This lid closes a pool robot's filter canister and is part of the robot's top surface. Datum: the lid's hinge axis, 4 mm pins at x ±58; distances in mm.

- Canister rim: 14 up, 176 wide, 2 thick, from 16 to 116.5 behind. The rear lip projects 3 more.
- Shell recess: 247 wide, from 35 ahead to 187 behind, 2.7 deep. A round outlet, 79 across, cuts into it, centred 186 behind. Up to the outlet's rim the recess's floor is open for the canister and all that hangs under the lid: 186 wide from 8 ahead, 233 wide from 53 to 161 behind, then narrowing to 116 at 179.
- Carrying bail: pivots on 4 mm pins 80 behind and 25 up. Its arms, at x ±98 to ±111, fold flush into the lid and must stay down; their hooks pass through it.
- Latch: a sprung rocker with a 36 x 22 tab. It pivots 119 behind and 39 up, and grips the rear lip.
- Lifting a full canister: 45 N at the bail.
- Trapped air must escape.
- Sun and chlorine; 20,000 a year.

The lift runs through the lid. The bail's pins pull 80 mm behind the hinge, and the latch grips about 118 mm behind it, so the latch carries 45 x 80/118 = 30.5 N and the hinge 14.5 N. Eyes hang under the lid on both sides of each bail arm and at the hinge. The bail's pins are pressed in, while the hinge's run free.

A collar lands on the canister's rim. Mesh loaded with debris could pull that rim from under it, so two fingers reach down behind the rear lip, 0.6 mm away.

The bail lies in two beds, with slots for its hooks. A ledge under each bed catches the bail's snap and keeps it down. The latch has its own pocket, with cradles for its pin and a post for its spring. Vents in the pocket's walls let air out at the highest place inside the collar.

The lid is injection moulded in ASA, for sun, with a 2.5 mm wall that follows the shell's crown. Slides form the pin holes.

The part in CadQuery (millimetres):

```python
"""Lid. z is up and the robot's front toward -y; the hinge axis lies at y = -102, z = 236."""

import math
import cadquery as cq

WALL = 2.5
DRAFT, SHUT_OFF = 0.6, 3  # the second where the mould's halves shut on each other
ROOT, TIGHT_ROOT, RIB_ROOT = 1.2, 0.8, 0.5  # inside radii: between walls, where a neighbour is near, and at ribs
PIN_PRESS, PIN_RUN = 3.95, 4.3
DECK_Z = 107
SHOULDER_X = 128
SIDE_X = 137.5
SIDE_LEAN = 0.75
SKIN = (
    [(-163.5, 117), (-162.5, 140), (-159, 170), (-151, 202), (-138, 226), (-119, 246), (-94, 262), (-60, 274), (-25, 281), (10, 284), (50, 284), (88, 280), (115, 269), (129, 252), (134, 230)],
    [(-152, 117), (-151, 140), (-148, 170), (-141, 199), (-129, 221), (-111, 239), (-88, 252), (-58, 262), (-24, 268), (10, 270), (45, 271), (75, 269), (98, 262), (110, 249), (114, 230)],
    [(-136, 117), (-135, 140), (-132, 170), (-125, 196), (-115, 215), (-101, 229), (-81, 241), (-53, 250), (-22, 256), (10, 259), (40, 260), (67, 259), (88, 254), (100, 245), (104, 230)])
LID = [(61, -122, 12), (73.5, -135.5, 0), (111, -130, 20), (122.5, -111, 25), (122.5, 68, 1.5), (55, 84, 0)]
LID_FOOT_Z = 222
LID_EDGE = 0.9
PIPS = [(3.5, (62, -104)), (2, (91, 27))]
BAIL_X, BAIL_CORNER_Y, BAIL_T, BAIL_PLAY = (98, 111), (37, 55), 4, 0.5
ARCH = [(44, 51, 305), (71, 58, 312)]  # y, half span, top
KNUCKLE_X = 91.5
BAIL_Y = -22
BAIL_Z = 261
SLOT_Y = (-46, -7, 4)
SNAP_Y = (10, 18)
SNAP_Z = 257
SNAP_T = 1.45
HINGE_X = 58
HINGE_Y = -102
HINGE_Z = 236
LUG_R = 5
LUG_T = 3.4
TAB_WIDTH = 36
TAB_Y = (0, 22)
LATCH_Y, LATCH_Z, LATCH_FLOOR_Z, LATCH_LEG, LATCH_T, LATCH_BITE, LATCH_TURN = 17, 275, 269, 24, 3.2, 2.5, 8
LATCH_BARB = 16
VENT_Y = (9.6, 11.6)
FINGER_X, FINGER_Z, FINGER_PLAY, FINGER_LEAD = (13.4, 16), 245, 0.6, (1.5, 3)
SPRING_Y = 6
SPRING_D = 7
SPRING_WIRE = 0.6
CAN_Z, CAN_HALF, CAN_FRONT, CAN_REAR = (28, 250), (85.5, 88), (-48, -86), (10, 14.5)
CAN_WALL = 2
CAN_LIP = 3
CAN_CORNER = 8
PUMP_Y = 84
COWL_D = 79
PUMP_AT = (0, PUMP_Y)


def lean(height, angle=DRAFT):
    return height * math.tan(math.radians(angle))


def rod(d, start, end, draft=0.0):
    """A round post or core pin, d across at its start, that narrows by the draft."""
    base = cq.Vector(*start)
    way = cq.Vector(*end) - base
    if not draft:
        return cq.Workplane(obj=cq.Solid.makeCylinder(d / 2, way.Length, base, way))
    return cq.Workplane(obj=cq.Solid.makeCone(d / 2, d / 2 - lean(way.Length, draft), way.Length, base, way))


def post(d, at, z0, z1, draft=DRAFT):
    return rod(d, (*at, z0), (*at, z1), draft)


def rounded(corners):
    """A sketch from (x, y) or (x, y, radius) corners."""
    sketch = cq.Sketch().polygon([c[:2] for c in (*corners, corners[0])])
    for x, y, *radius in corners:
        if radius and radius[0]:
            sketch = sketch.reset().vertices(cq.selectors.NearestToPointSelector((x, y, 0))).fillet(radius[0])
    return sketch.reset()


def rectangle(x, y, radius=0):
    return rounded([(x[0], y[0], radius), (x[1], y[0], radius), (x[1], y[1], radius), (x[0], y[1], radius)])


def both_halves(corners):
    return corners + [(-x, *rest) for x, *rest in reversed(corners)]


def grown(points, by, closed=True):
    """The outline moved to its right by that much; corner radii follow."""
    out = []
    for k, (x, y, *radius) in enumerate(points):
        legs = [(points[i % len(points)], points[(i + 1) % len(points)]) for i in (k - 1, k) if closed or 0 <= i < len(points) - 1]
        normals = [cq.Vector(b[1] - a[1], a[0] - b[0], 0).normalized() for a, b in legs]
        shift = (normals[0] + normals[-1]) * (by / (1 + normals[0].dot(normals[-1])))
        turn = math.copysign(1, normals[0].cross(normals[-1]).z)
        out.append((x + shift.x, y + shift.y, *(r and max(r + by * turn, 0.5) for r in radius)))
    return out


def prism(sketch, start, end, draft=0.0):
    """The sketch drawn along z from start to end; it narrows by the draft."""
    solid = cq.Workplane("XY").placeSketch(sketch).extrude(abs(end - start), taper=draft)
    return (solid if end > start else solid.mirror("XY")).translate((0, 0, start))


def across(sketch, start, end):
    """The sketch, in (y, z), drawn along x from start to end."""
    return cq.Workplane("YZ", origin=(start, 0, 0)).placeSketch(sketch).extrude(end - start)


def mirrored(solid):
    return solid.mirror("YZ", union=True)


def inside_corners(body, before):
    """The edges of the last feature in which two faces meet in a sharp inside corner."""
    solid = body.val()
    old, normals, corners = {hash(edge) for edge in before.edges().vals()}, {}, []
    for face in body.faces().vals():
        for edge in face.Edges():
            key = hash(edge)
            if key in old:
                continue
            middle = edge.positionAt(0.5)
            normal = face.normalAt(middle)
            if key in normals and normal.cross(normals[key]).Length > 0.1:
                # in front of one face and behind the other there is material only at an inside corner
                if solid.isInside(middle + (normal - normals[key]).normalized() * 0.05):
                    corners.append(edge)
            normals[key] = normal
    return body.newObject(corners)


def side_x(z):
    return SIDE_X - lean(z - DECK_Z, SIDE_LEAN)


def hull(middle, shoulder, side):
    """One solid from its sections: crowned between the shoulders, with a band from each shoulder to the flat side."""
    crown = cq.Solid.makeLoft([shoulder.mirror("YZ"), middle, shoulder])
    band = cq.Solid.makeLoft([shoulder, side], True)
    crown_faces, faces = ([f for f in solid.Faces() if f.BoundingBox().xlen >= 0.1] for solid in (crown, band))
    shell = cq.Shell.makeShell(crown_faces + faces + [f.mirror("YZ") for f in faces])
    return cq.Workplane(obj=cq.Solid.makeSolid(shell).fix())


def section(points, x_at, closing_z):
    """A closed outline: a spline through the points, and a return at closing_z."""
    spots = [cq.Vector(x_at(z), y, z) for y, z in points]
    ends = [cq.Vector(x_at(closing_z), p.y + way * lean(abs(closing_z - p.z), 1), closing_z) for p, way in ((spots[-1], 1), (spots[0], -1))]
    corners = [spots[-1], *ends, spots[0]]
    steps = [0.0]
    for a, b in zip(SKIN[1], SKIN[1][1:]):
        steps.append(steps[-1] + math.dist(a, b))
    return cq.Wire.assembleEdges([cq.Edge.makeSpline(spots, parameters=steps), *(cq.Edge.makeLine(a, b) for a, b in zip(corners, corners[1:]))])


def skin(depth=0.0):
    """The upper body, that far under its outside."""
    stations = (lambda z: 0, lambda z: SHOULDER_X - depth * 0.6, lambda z: side_x(z) - depth)
    return hull(*(section(grown(rows, depth * share, False), x_at, DECK_Z - 10 - depth) for rows, share, x_at in zip(SKIN, (1, 0.9, 0.33), stations)))


def can_outline(inset=0.0):
    """The canister's outline at its top."""
    half = CAN_HALF[1] - inset
    return rectangle((-half, half), (CAN_FRONT[1] + inset, CAN_REAR[1] - inset), CAN_CORNER - inset)


LIP_Y = CAN_REAR[1] + CAN_LIP


def hinge_holes(d, end=HINGE_X + 10):
    return mirrored(rod(d, (HINGE_X - 7, HINGE_Y, HINGE_Z), (end, HINGE_Y, HINGE_Z)))


def bail_beds(grow=0.0):
    """Where the bail lies in the lid, behind the slots."""
    (front, span, _), (rear, rear_span, _) = ARCH
    inner, outer = BAIL_X
    start = SLOT_Y[2] - (2 if grow else 3) + BAIL_PLAY + grow
    corners = [(span - 8, front + 0.5, 0), (inner, BAIL_CORNER_Y[0], 9), (inner, start, 0), (outer, start, 0), (outer, BAIL_CORNER_Y[1], 4), (rear_span, rear, 0), (rear_span - 7, rear, 0)]
    return mirrored(prism(rounded(grown(corners, BAIL_PLAY + 0.45 + grow)), 290, 260, DRAFT))


def bail_holes(d, end=BAIL_X[1] + 6):
    return mirrored(rod(d, (CAN_HALF[1] - 3, BAIL_Y, BAIL_Z), (end, BAIL_Y, BAIL_Z)))


def lug_plate(x, profile, top, foot):
    """A plate across x, with draft, that hangs from the top; its profile is in (y, z)."""
    return prism(rectangle((x - LUG_T / 2, x + LUG_T / 2), (-150, 50)), top, foot, DRAFT).intersect(across(rounded(profile), x - 5, x + 5))


def eye(y, z, top):
    return [(y - LUG_R - 0.3, top), (y - LUG_R, z - LUG_R, LUG_R - 1), (y + LUG_R, z - LUG_R, LUG_R - 1), (y + LUG_R + 0.3, top)]


SNAP_X = BAIL_X[1] + 0.1
SNAP_WALL_X = SNAP_X + 0.65


def snap_windows():
    return mirrored(prism(rectangle((SNAP_X - SNAP_T - 1.6, SNAP_WALL_X), (SNAP_Y[0] - 2.2, SNAP_Y[1] + 1.6)), SNAP_Z - 1, 271, DRAFT))


LEG_Y = (LIP_Y + 0.05, LIP_Y + LATCH_T)


def latch_pocket(grow=0.0):
    half = TAB_WIDTH / 2 + 0.5 + grow
    return prism(rectangle((-half, half), (TAB_Y[0] - 2.1 - grow, TAB_Y[1] + 0.5 + grow), 3.5 + grow), 288, LATCH_FLOOR_Z - grow, DRAFT)


def latch_room():
    """Under the tab its sides lean more: the mould shuts on them in the pin's ways and the vents."""
    half = (TAB_WIDTH + 1.5) / 2
    room = latch_pocket().faces("<Z").edges().fillet(ROOT)
    return room.intersect(prism(rectangle((-half, half), (-50, 50)), 288, LATCH_FLOOR_Z - 1, SHUT_OFF))


def latch_pin_ways():
    """Open below, in the pocket's walls; with the cradles, open above, they bear the pin."""
    return mirrored(prism(rectangle((TAB_WIDTH / 2 - 1, TAB_WIDTH / 2 + 4), (LATCH_Y - PIN_RUN / 2 - 0.1, LATCH_Y + PIN_RUN / 2 + 0.1)), LATCH_FLOOR_Z - 3, LATCH_Z + PIN_RUN / 2, DRAFT))


def air_vents():
    """Through the pocket's walls, at the highest place inside the collar: the canister's air leaves round the tab."""
    return mirrored(prism(rectangle((TAB_WIDTH / 2 - 1, TAB_WIDTH / 2 + 4), VENT_Y), LATCH_FLOOR_Z - 3, 288, DRAFT).intersect(skin(WALL + 0.05)))


def fingers():
    """One on each side of the latch reaches behind the canister's lip, and keeps its rim under the collar when the mesh is loaded."""
    (wide, high), root, face, over = FINGER_LEAD, LATCH_FLOOR_Z - 1, LIP_Y + FINGER_PLAY, CAN_Z[1] + 1
    side = [(CAN_REAR[1] - 2, over), (face, over, RIB_ROOT), (face + lean(over - FINGER_Z - high, 1), FINGER_Z + high), (face + wide, FINGER_Z), (TAB_Y[1] + 1, FINGER_Z), (TAB_Y[1] + 1, root), (CAN_REAR[1] - 2, root)]
    return mirrored(prism(rectangle(FINGER_X, (CAN_REAR[1] - 1, TAB_Y[1] + 0.5)), root, FINGER_Z, DRAFT).intersect(across(rounded(side), 0, TAB_WIDTH)))


def make_lid():
    top, rim = CAN_Z[1], 288
    inner, outer = BAIL_X[0] - BAIL_PLAY, BAIL_X[1] + BAIL_PLAY
    front, wide, rear = SLOT_Y
    slot = rounded([(KNUCKLE_X - BAIL_PLAY, front, 1), (outer, front, 1), (outer, rear, 0), (inner, rear, 0), (inner, wide, 1), (KNUCKLE_X - BAIL_PLAY, wide, 1)])
    leg_back = LEG_Y[1] + lean(LATCH_Z - LATCH_FLOOR_Z + 2.2, LATCH_TURN)
    collar = prism(can_outline(-0.5), rim, top, DRAFT).cut(prism(can_outline(CAN_WALL - 0.3), top, rim, DRAFT))
    mid_wall = skin(WALL / 2)  # what is added inside ends in the middle of the wall

    # lugs, ledges, ribs and fingers
    under = mirrored(lug_plate(HINGE_X, eye(HINGE_Y, HINGE_Z, 262), 262, HINGE_Z - 6))
    for x in (KNUCKLE_X - BAIL_PLAY - LUG_T / 2 - 0.05, outer + LUG_T / 2 + 0.05):
        under = under.union(mirrored(lug_plate(x, eye(BAIL_Y, BAIL_Z, rim), rim, top)))
    under = (
        under
        .union(mirrored(prism(rectangle((BAIL_X[1] - 0.2, SNAP_WALL_X + WALL), (SNAP_Y[0] - 4, SNAP_Y[1] + 3.4)), 272, SNAP_Z, DRAFT)))  # ledges for the bail's snaps
        .union(mirrored(prism(rectangle((LATCH_BARB / 2 + 1, LATCH_LEG / 2 - 0.6), (CAN_REAR[1] - 1, LEG_Y[0] - 0.02)), LATCH_FLOOR_Z - 1, top + 1, DRAFT)))  # the latch rests on them
        .union(fingers())
    )

    lid = prism(rounded(grown(both_halves(LID), 0.3)), LID_FOOT_Z, 300, DRAFT).intersect(skin())
    lid = lid.faces("%BSPLINE").sort(lambda face: face.Area())[-1].edges().fillet(LID_EDGE)
    lid = lid.cut(skin(WALL).cut(bail_beds(2).cut(skin(BAIL_T + 2.3))))

    before, lid = lid, lid.union(collar.intersect(mid_wall))
    lid = inside_corners(lid, before).fillet(TIGHT_ROOT)
    before, lid = lid, lid.union(latch_pocket(2.2).intersect(mid_wall))
    lid = inside_corners(lid, before).fillet(RIB_ROOT)
    before, lid = lid, lid.union(under.intersect(mid_wall))
    lid = (
        inside_corners(lid, before)
        .filter(lambda edge: edge.positionAt(0.5).y < HINGE_Y + 2 * LUG_R or abs(edge.positionAt(0.5).x) > outer + WALL and edge.Length() > 8)
        .fillet(RIB_ROOT)
    )

    lid = (
        lid
        .cut(bail_beds().cut(skin(BAIL_T + 0.12)))
        .cut(mirrored(prism(slot, 262, 290)))
        .cut(snap_windows())
        .cut(post(COWL_D + 5, PUMP_AT, 300, 260))
        .cut(latch_room())
    )

    cradle = prism(rectangle((LATCH_LEG / 2 + 0.4, TAB_WIDTH / 2 - 2), (LATCH_Y - 4.6, TAB_Y[1] + 1)), LATCH_FLOOR_Z - 1, LATCH_Z + 1.5, DRAFT)
    groove = prism(rectangle((0, TAB_WIDTH), (LATCH_Y - PIN_RUN / 2, LATCH_Y + PIN_RUN / 2)), LATCH_Z + 2, LATCH_Z - PIN_RUN / 2, DRAFT)
    lid = lid.union(mirrored(cradle.cut(groove)))
    lid = lid.union(post(SPRING_D - 2 * SPRING_WIRE - 1.4, (0, SPRING_Y), LATCH_FLOOR_Z - 1, LATCH_FLOOR_Z + 3))

    for width, more in ((LATCH_LEG, 0.02), (LATCH_BARB, LATCH_BITE + 0.2)):
        start = LEG_Y[0] - more
        lid = lid.cut(cq.Workplane("XY").box(width + 0.6, leg_back - start, 3.5, centered=(True, False, False)).translate((0, start, LATCH_FLOOR_Z - 3)))

    lid = lid.cut(latch_pin_ways()).cut(air_vents()).cut(bail_holes(PIN_PRESS)).cut(hinge_holes(PIN_RUN))
    for d, spot in PIPS:
        lid = lid.cut(mirrored(post(d, spot, 250, 280, 0).cut(skin(0.6))))
    return lid


result = make_lid()
```
